This is one leaf of a double door on an electrical cabinet; a mirrored leaf closes the other half. It must let warm air out through at least 1,000 mm² and shed drips.

Datum: the line where the leaves meet, at half height, on the outer face; x runs toward the hinges.
- Opening: to a post at x 310, 384 mm high. The leaf is flush outside.
- Two bought hinges, screwed on with M5 at x 290: y 90.5 and 127.5, and the same below the middle.
- A snap-in handle needs 44 × 82 mm at x 39, y 0.
- A magnetic catch pulls on the leaf's back at x 7 to 23, just under the top edge.
- A floor pan's edge stands 15.5 mm behind the outer face along the bottom.
- An earth lead from the post ends on a bought M4 weld stud on the leaf's back, at x 265, y 150.

240 a year.

The magnet needs steel, so the leaf is 1.5 mm DC01. It is punched rather than cut by laser, because the same machine forms the louvres. After that it is folded, the earth stud is welded on, and the leaf is powder coated with the stud masked, since paint in the hinges would leave the door without a sure earth. The model shows the leaf without its stud.

The leaf is 307.5 × 380 mm. That leaves 1 mm to the meeting line, 1.5 mm at the post and 2 mm above and below. All four edges turn in by 15 mm for stiffness and stop 0.5 mm short of the floor pan's edge.

Twenty-one louvres, in three columns of seven, stand 4 mm out and open downward, so drips run over them. Each opens about 66 mm², or 1,390 mm² together. They lie between x 112 and 228, clear of handle and hinges. The handle sits by the free edge, where the pull against the catch is lightest. Four 5.5 mm holes take the hinges.

The model, in CadQuery:

```python
"""Left door."""

import math

import cadquery as cq

CLEAR = {2.5: 2.9, 3: 3.4, 4: 4.5, 5: 5.5, 6: 6.6, 8: 9}  # ISO 273, medium
X, Y, Z = cq.Vector(1, 0, 0), cq.Vector(0, 1, 0), cq.Vector(0, 0, 1)


def fold(x0, x1, y0, y1, t, high):
    """Sheet on z = 0 whose four sides are bent up to high, with an inner radius of one thickness."""
    bend = 2 * t
    xa, xb, ya, yb = x0 + bend, x1 - bend, y0 + bend, y1 - bend
    sheet = cq.Workplane("XY").box(xb - xa, yb - ya, t, centered=False).translate((xa, ya, 0))
    roots = [((xb, ya), X, yb - ya), ((xb, yb), Y, xb - xa), ((xa, yb), -X, yb - ya), ((xa, ya), -Y, xb - xa)]
    s = math.sqrt(0.5)
    for root, out, length in roots:
        flange = (
            cq.Workplane(cq.Plane(origin=(*root, 0), xDir=out, normal=out.cross(Z)))
            .moveTo(bend, bend)
            .lineTo(bend, high)
            .lineTo(t, high)
            .lineTo(t, bend)
            .threePointArc((t * s, bend - t * s), (0, t))
            .lineTo(0, 0)
            .threePointArc((bend * s, bend - bend * s), (bend, bend))
            .close()
            .extrude(-length)
        )
        sheet = sheet.union(flange)
    return sheet


WIDTH = 760
DECK_Z = 647
DECK = 6
FRAME_Z = 97
POST = 70
DOOR_RAIL = 80
SHEET = 1.5
FRAME_TOP = DECK_Z - DECK
CLEAR_X = WIDTH - 2 * POST
DOOR_WIDE, DOOR_TALL, DOOR_GAP, RETURN = 307.5, FRAME_TOP - FRAME_Z - 2 * DOOR_RAIL - 4, 1, 15
LOUVRE_LONG, LOUVRE_WIDE, LOUVRE_HIGH = 32, 10, 4
LOUVRE_X = (128, 170, 212)
LOUVRE_Z = [43 * k for k in range(-3, 4)]
HANDLE_HOLE = (44, 82)
HANDLE_X = 39
HINGE_Z = (-109, 109)
HINGE_HOLE = (20, 18.5)


def door_holes():
    return [(CLEAR_X / 2 - HINGE_HOLE[0], z + side * HINGE_HOLE[1]) for z in HINGE_Z for side in (-1, 1)]


def louvre_hood(drop):
    """Stands out toward -z, and is open along its lower edge."""
    half, w = LOUVRE_LONG / 2, LOUVRE_WIDE / 2

    def section(y, h):
        points = [(-half, y, drop), (h - half, y, drop - h), (half - h, y, drop - h), (half, y, drop)]
        return cq.Wire.makePolygon([cq.Vector(*p) for p in points], close=True)

    return cq.Solid.makeLoft([section(-w, LOUVRE_HIGH), section(w, 0.02)], True)


def make_left_door():
    """Seen from inside: x = 0 where the two doors meet, y up, +z into the cabinet."""
    slots = cq.Workplane("XY").pushPoints([(x, z) for x in LOUVRE_X for z in LOUVRE_Z])
    outside, inside = louvre_hood(0), louvre_hood(SHEET)
    handle = (
        cq.Workplane("XY")
        .center(HANDLE_X, 0)
        .rect(*HANDLE_HOLE)
        .extrude(SHEET)
        .edges("|Z")
        .fillet(2)
    )
    hinges = cq.Workplane("XY").pushPoints(door_holes()).circle(CLEAR[5] / 2).extrude(SHEET)
    return (
        fold(DOOR_GAP, DOOR_GAP + DOOR_WIDE, -DOOR_TALL / 2, DOOR_TALL / 2, SHEET, RETURN)
        .union(slots.eachpoint(lambda at: outside.moved(at)))
        .cut(slots.eachpoint(lambda at: inside.moved(at)))
        .cut(handle)
        .cut(hinges)
    )


result = make_left_door()
```
